A rubber tyre, 43 mm across and 18 mm wide, has to be driven by a small gearmotor through this part. Along the axle, outward from the tyre's middle, the motor's front face is at -5.5 mm, with a bush standing 0.6 mm out of it. Its 3 mm shaft, 2.5 mm over the flat, ends at +3.8 mm. The tyre is open to 30 mm across, except for a bead of 26.5 mm bore from -3.5 to +2 mm. Outward of the bead are 12 rubber keys, 2 mm long, which reach in to 24.5 mm across, with gaps 3 mm wide between them. The motor stalls at 0.07 N m and the wheel carries about 12 N at most. Pupils fit tyre and shaft by hand, without glue or screws, in dry rooms. The need is 12,000 a year.

Snap edges, a fine bore and 12,000 pieces a year point to injection moulding, in ABS, which is tough enough for barbs that are pushed through rubber.

The tyre's bead sits on a 26.6 mm rim, between a 29.8 mm flange and barbs 0.8 mm high. The barbs stand at the roots of 12 teeth, which fill the gaps between the rubber keys and drive the tyre. Flange and barbs enclose the rim, so two slides in the mould must form it.

The bore is D-shaped. Two ribs opposite its flat are crushed by the shaft and press it onto its seat, which takes up the moulding's tolerance. At stall the flat takes 70 / 0.75 = 93 N on about 7 mm², or 13 MPa on average. The pressure grows from the flat's middle to its edge, where it is twice that, 27 MPa; ABS yields at about 40 MPa.

The inner face is dished by 0.5 mm and so clears the motor's bush by 0.4 mm. The web is 1.8 mm and the rim 1.5 mm thick, near enough to cool evenly, with six thin spokes to stiffen them. The teeth, 2.6 by 3 mm, are thicker and cool last; they may leave shallow sinks under the tyre's bead and on the inner face, where these do no harm. Teeth, spokes and boss have 1° of draft.

The part in build123d (millimetres):

```python
"""Hub. About z, which points outward."""

import math
from build123d import *

NIP = 0.05
LEAD_IN = 0.5  # widens the bore's mouth all round, to guide the shaft in
TYRE_W = 18
RIM_D, RIM_WALL, RIM_X, RIM_SEAT = 26.6, 1.5, (-3.5, 2), 2.8
BARB, BARB_W, BARB_L = 0.8, 2.4, 3.5  # at the root of each tooth; the bead snaps over them
FLANGE_D, FLANGE_T, DISH_D, DISH_DEPTH, WEB_T = 29.8, 1.5, 23, 0.5, 1.8
TEETH, TOOTH_W, TOOTH_T, TOOTH_X = 12, 3, 2.6, 7
HUB_BOSS_D, HUB_BOSS_X, SPOKES, SPOKE_T, SPOKE_X = 7, 3, 6, 1.2, 0.5
CRUSH, CRUSH_R, CRUSH_L = 0.15, 0.4, 5  # two ribs rise toward the bore's outer end and press the shaft's flat on its seat
DRAFT = 1  # on moulded walls
SHAFT_D = 3
SHAFT_FLAT = 2.5
UP = (Align.CENTER, Align.CENTER, Align.MIN)
DOWN = (Align.CENTER, Align.CENTER, Align.MAX)


def outline(*corners):
    """A face through corners (x, y) or (x, y, radius)."""
    with BuildSketch(mode=Mode.PRIVATE) as face:
        points = [c[:2] for c in corners]
        area = sum(a[0] * b[1] - b[0] * a[1] for a, b in zip(points, points[1:] + points[:1]))
        Polygon(*(points if area > 0 else points[::-1]), align=None)
        for corner in corners:
            if len(corner) > 2 and corner[2]:
                fillet(face.vertices().sort_by_distance((*corner[:2], 0))[0], corner[2])
    return face.sketch


def d_section(diameter, over_flat):
    with BuildSketch(mode=Mode.PRIVATE) as face:
        Circle(diameter / 2)
        with Locations((0, over_flat - diameter / 2)):
            Rectangle(diameter, diameter, align=(Align.CENTER, Align.MIN), mode=Mode.SUBTRACT)
    return face.sketch


def tooth_barb():
    rim, root = RIM_D / 2, RIM_X[1]
    with BuildPart(mode=Mode.PRIVATE) as barb:
        with BuildSketch(Plane.XZ):
            add(outline((rim - 1, root), (rim + BARB, root), (rim + BARB, root + 0.5), (rim - 1, root + BARB_L)))
        extrude(amount=BARB_W / 2, both=True)
    return barb.part


back, floor = RIM_X[0] - FLANGE_T, RIM_X[0] - FLANGE_T + DISH_DEPTH + WEB_T
lean = math.tan(math.radians(DRAFT))
rim, boss = RIM_D / 2, HUB_BOSS_D / 2
with BuildPart() as hub:
    with BuildSketch(Plane.XZ):
        add(outline((0, back + DISH_DEPTH), (DISH_D / 2 - DISH_DEPTH, back + DISH_DEPTH), (DISH_D / 2, back), (FLANGE_D / 2, back, 0.4), (FLANGE_D / 2, RIM_X[0]), (rim, RIM_X[0]),
                    (rim, RIM_X[0] + RIM_SEAT), (rim - 0.15, RIM_X[1]), (rim - RIM_WALL, RIM_X[1]), (rim - RIM_WALL - lean * (RIM_X[1] - floor), floor, 0.5),
                    (boss, floor, 0.5), (boss - lean * (HUB_BOSS_X - floor), HUB_BOSS_X), (0, HUB_BOSS_X)))
    revolve(axis=Axis.Z)
    with BuildSketch(Plane.XY.offset(floor)):
        with PolarLocations(rim - 0.2 - TOOTH_T / 2, TEETH):
            Rectangle(TOOTH_T, TOOTH_W)
    extrude(amount=TOOTH_X - floor, taper=DRAFT)
    with PolarLocations(0, TEETH):
        add(tooth_barb())
    with BuildSketch(Plane.XY.offset(floor)):
        with PolarLocations((rim + boss) / 2 - 1, SPOKES):
            Rectangle(rim - boss - 1, SPOKE_T)
    extrude(amount=SPOKE_X - floor, taper=DRAFT)
    extrude(d_section(SHAFT_D, SHAFT_FLAT - NIP), amount=TYRE_W, both=True, mode=Mode.SUBTRACT)  # N20 D shaft
    with Locations((0, 0, HUB_BOSS_X)):
        with PolarLocations(SHAFT_D / 2 - CRUSH + CRUSH_R, 2, start_angle=225, angular_range=180):
            Cone(CRUSH_R / 2, CRUSH_R, CRUSH_L, align=DOWN)
    with Locations((0, 0, back + DISH_DEPTH)):
        Cone(SHAFT_D / 2 + LEAD_IN, SHAFT_D / 2 - 0.7, LEAD_IN + 0.7, align=UP, mode=Mode.SUBTRACT)

result = hub.part
```
